Spatter from a laser weld flies up towards a cover glass, and this part must blow a flat curtain of air across the beam to turn it aside. It mounts on the flat front of a vertical plate, where an air port with a 2.5 mm bore opens at the centre and M4 threads lie 53 mm to each side. The beam's middle is 99 mm in front of that plate, and the beam wanders over a width of up to 80 mm at this height. Air comes at about 4 bar, and 100 pieces are needed a year.

The curtain must cover the 80 mm that the beam uses. Nine jets of 1.5 mm, 8 mm apart, span 64 mm, and a free jet widens by about 10° on each side. After the 85 mm to the beam's middle the curtain is some 94 mm wide; its cover nearer the jets is to be tested with the largest pattern.

A chamber, 90 x 10 mm and 8 mm deep, is milled into the back and closed by the mounting plate, so no cover or plug is needed. Its 80 mm² section is five times the jets' total of 16 mm², which keeps the pressure even along the row. The port's 4.9 mm² is smaller than the jets and sets the flow.

The bar is 120 x 24 x 14 mm. It leaves 7 mm of sealing face above and below the chamber, and 6 mm of length to guide each jet. It is milled from 6061-T6 and anodised.

The model, in FreeCAD:

```python
"""Air knife."""

import FreeCAD as App
import Part
from FreeCAD import Vector

FAR = Vector(0, 1, 0)


def both(half, middle=0):
    return middle - half, middle + half


def grid(xs, ys, zs):
    """Every point with one of these x, y and z."""
    xs, ys, zs = ([v] if isinstance(v, (int, float)) else v for v in (xs, ys, zs))
    return [Vector(x, y, z) for x in xs for y in ys for z in zs]


CLEAR = {3: 3.4, 4: 4.5, 5: 5.5, 6: 6.6, 8: 9}
KNIFE = (120, 14, 24)
KNIFE_CHAMBER_L = 80
KNIFE_SCREWS = 106
KNIFE_JETS = range(-32, 33, 8)
KNIFE_CHAMBER = 8


def slot(length, width, depth):
    """A slot along x, from y = 0 to depth; length is between the end centres."""
    x, r = length / 2, width / 2
    a, b, c, d = Vector(-x, 0, -r), Vector(x, 0, -r), Vector(x, 0, r), Vector(-x, 0, r)
    wire = Part.Wire([
        Part.LineSegment(a, b).toShape(),
        Part.Arc(b, Vector(x + r, 0, 0), c).toShape(),
        Part.LineSegment(c, d).toShape(),
        Part.Arc(d, Vector(-x - r, 0, 0), a).toShape(),
    ])
    return Part.Face(wire).extrude(FAR * depth)


def drilled(shape, points, way, diameter, depth):
    return shape.cut([Part.makeCylinder(diameter / 2, depth, p, way) for p in points])


knife = Part.makeBox(*KNIFE, Vector(-KNIFE[0] / 2, 0, -KNIFE[2] / 2))
knife = knife.cut(slot(KNIFE_CHAMBER_L, 10, KNIFE_CHAMBER))
knife = drilled(knife, grid(KNIFE_JETS, 0, 0), FAR, 1.5, KNIFE[1])
knife = drilled(knife, grid(both(KNIFE_SCREWS / 2), 0, 0), FAR, CLEAR[4], KNIFE[1])

result = knife
Part.show(result)
```
